Design the shaft that turns a 10 kV tap switch by hand through a transformer's earthed cover. Heights are from the cover's top.

- Earthed metal neck: bore 16 mm, from -17 to 22 mm, sealed by two 12 × 2 mm O-rings.
- A plate on the neck ends at 28 mm; a clip for a 12 mm groove rests on it.
- Below the neck the switch base has a 21 mm hole, 6 mm deep.
- Rotor: bore 16 mm, from -69 to -103 mm, with a 5 mm cross pin at -97 mm. Its live springs start 21 mm from the axis.
- Handle: slot 10 × 12 mm, long side parallel to the pin. It rests at 32 mm and lifts 6 mm against a spring, whose retainer sits at 56 mm under an M5 screw.

Torque is 3 N m over ±30°, with the unit dead. Oil reaches 100 °C. 600 a year.

An earthed handle has to turn live parts. A metal shaft would bring earth within 21 - 8 = 13 mm of the springs, so I turn this one from G10 glass-epoxy rod, which also stands the hot oil.

The body is 15.92 mm, 0.08 mm under the neck's bore. Two grooves with 12.7 mm roots leave 1.65 mm for the 2 mm cords, a squeeze of about 17%.

The clip on the plate keeps the shaft from dropping. A 20 mm collar, 0.2 mm under the neck, keeps it from being drawn up when the handle is lifted, and it fits inside the base's hole.

Above 32 mm the shaft steps down to 11.92 mm with flats 9.92 mm apart. The step carries the handle and the flats drive it. Taken as a 9.92 mm round, this end sees 16 × 3,000/(π × 9.92³) = 16 MPa. The top is tapped M5, 12 mm deep, for the retainer's screw.

The part in build123d (millimetres):

```python
"""Switch shaft. Insulating rod: cross hole, thrust collar, two O-ring grooves, clip groove, and two flats for the handle."""

from math import radians, tan
from build123d import *

NECK_TOP = 22
POSITIONER_T = 6
SHAFT_D, SHAFT_TIP_D, SHAFT_FLATS, SHAFT_TOP, SHAFT_PLAY, SHAFT_COLLAR_D, SHAFT_COLLAR = 16, 12, 10, 56, 0.08, 20, (-21, -17.2)
SHAFT_SEALS, SEAL_GROOVE_D, SEAL_GROOVE_W, CLIP_GROOVE_W, SHAFT_CENTRE = (-4, 10), 12.7, 2.7, 1.35, 5
HANDLE_Z = 32
ROTOR_PIN_D = 5
ROTOR_H = 22
ROTOR_Z = -80
ROTOR_HUB_H = 12
ROTOR_PIN_Z = ROTOR_Z - (ROTOR_H + ROTOR_HUB_H) / 2
COARSE = {4: 0.7, 5: 0.8, 6: 1, 12: 1.75}
TAPPED = {4: (10, 12.5), 5: (12, 15)}  # depths of a blind hole's thread and core
DRILL_POINT = 0.3  # in diameters
STANDING = (Align.CENTER, Align.CENTER, Align.MIN)
SIDES = (-1, 1)


def outline(corners, plane=Plane.XZ):
    """A closed sketch through corners (u, v); a third number is that corner's radius."""
    with BuildSketch(plane) as sketch:
        Polygon(*[corner[:2] for corner in corners], align=None)
        for u, v, radius in (corner for corner in corners if len(corner) == 3):
            fillet(sketch.vertices().sort_by_distance((u, v, 0))[0], radius)
    return sketch.sketch


def ring(outside, bore, height):
    with BuildPart() as piece:
        with BuildSketch():
            Circle(outside / 2)
            Circle(bore / 2, mode=Mode.SUBTRACT)
        extrude(amount=height)
    return piece.part


def turned(corners):
    """A round piece from its section's corners (radius, z)."""
    with BuildPart() as piece:
        revolve(outline(corners), Axis.Z)
    return piece.part


def blind_thread(d, pitch, tapped, drilled):
    """A tapped hole under z = 0, with its core hole and the drill's point."""
    core = (d - pitch) / 2
    return turned([(0, 0), (0, -drilled - DRILL_POINT * 2 * core), (core, -drilled), (core, -tapped), (d / 2, -tapped), (d / 2, 0)])


r, tip, collar = (SHAFT_D - SHAFT_PLAY) / 2, (SHAFT_TIP_D - SHAFT_PLAY) / 2, SHAFT_COLLAR_D / 2
(low, high), foot = SHAFT_COLLAR, ROTOR_Z - ROTOR_H / 2 - ROTOR_HUB_H
with BuildPart() as piece:
    revolve(outline([(0, foot + SHAFT_CENTRE / 2 * tan(radians(60))), (SHAFT_CENTRE / 2, foot), (r - 1, foot), (r, foot + 1), (r, low), (collar, low), (collar, high),
                     (r, high), (r, HANDLE_Z - 0.8), (r - 0.4, HANDLE_Z), (tip, HANDLE_Z), (tip, SHAFT_TOP - 0.5), (tip - 0.5, SHAFT_TOP), (0, SHAFT_TOP)]), Axis.Z)
    with Locations([(0, 0, z - SEAL_GROOVE_W / 2) for z in SHAFT_SEALS]):
        add(ring(SHAFT_D, SEAL_GROOVE_D, SEAL_GROOVE_W), mode=Mode.SUBTRACT)
    with Locations((0, 0, NECK_TOP + POSITIONER_T)):
        add(ring(SHAFT_D, SHAFT_TIP_D, CLIP_GROOVE_W), mode=Mode.SUBTRACT)
    with Locations([(side * (SHAFT_FLATS - SHAFT_PLAY + SHAFT_D) / 2, 0, HANDLE_Z) for side in SIDES]):
        Box(SHAFT_D, SHAFT_D, SHAFT_TOP - HANDLE_Z, align=STANDING, mode=Mode.SUBTRACT)
    with Locations((0, 0, SHAFT_TOP)):
        add(blind_thread(5, COARSE[5], *TAPPED[5]), mode=Mode.SUBTRACT)
    with Locations(Plane.XZ), Locations((0, ROTOR_PIN_Z)):
        Hole(ROTOR_PIN_D / 2)

result = piece.part
```
